- Holds the moving end of the coil spring that pulls a barrow's empty tub back down.
- Stands square on the outer face of a cradle rail, 20 mm high with corners rounded to 4.5 mm. The peg's axis is 9 mm above the rail's lower edge.
- The spring is 22 mm in outside diameter, of 2.5 mm wire. Its centre line runs 14 mm out from that face.
- Pull: about 100 N at most, square to the peg. Its direction swings as the tub tips through 52°, so the hook must be free to turn but not to slip off.
- Open to mud and rain.
- 100 a year.

A hook that swings wants a round seat, so the peg is turned. Its neck is 8 mm across and runs from 12 to 16 mm out. The 22 mm coil, centred at 14, covers 3 to 25, so it is 3 mm clear of the rail. Only a short neck keeps it there: the hook is a single 2.5 mm wire, and on a neck as long as the coil is wide it could slide inward, where after 3 mm the coil rubs on the rail. Here the hook has 0.75 mm of play each way, and the coil stays at least 2.25 mm off the rail.

At both ends the peg is 12 mm across. The 2 mm step outside keeps the hook on; the one inside holds the coil off the rail, and gives the weld a wider foot. A usual 3 mm fillet would run over a foot 2 mm high onto the neck; this one is 12 mm high, so the fillet stays well off. The rail's flat is 11 mm high between its rounded corners. The foot leaves 0.5 mm of it above and overhangs it by 1.5 mm below, where the gap of 0.3 mm is filled by the weld. The tip is chamfered by 1 mm, so the hook slides over it.

Strength is no issue: 100 N × 14.75 mm, with the hook at the outer end of its play, is 9 MPa on the 12 mm foot, and the neck bears less. S355 bar is chosen because it welds readily to the rail.

The part in OpenSCAD (millimetres):

```openscad
// Spring peg.

$fn = 96;

peg_d = 12;
peg_l = 30;
peg_neck_d = 8;
peg_neck = [12, 16];  // the neck is little wider than the hook's wire, which keeps the coil off the rail

// Half section about z, as [r, z] points
peg_profile = [
    [0, 0],
    [peg_d / 2, 0],
    [peg_d / 2, peg_neck[0]],
    [peg_neck_d / 2, peg_neck[0]],
    [peg_neck_d / 2, peg_neck[1]],
    [peg_d / 2, peg_neck[1]],
    [peg_d / 2, peg_l - 1],
    [peg_d / 2 - 1, peg_l],
    [0, peg_l]
];

rotate_extrude()
    polygon(peg_profile);
```
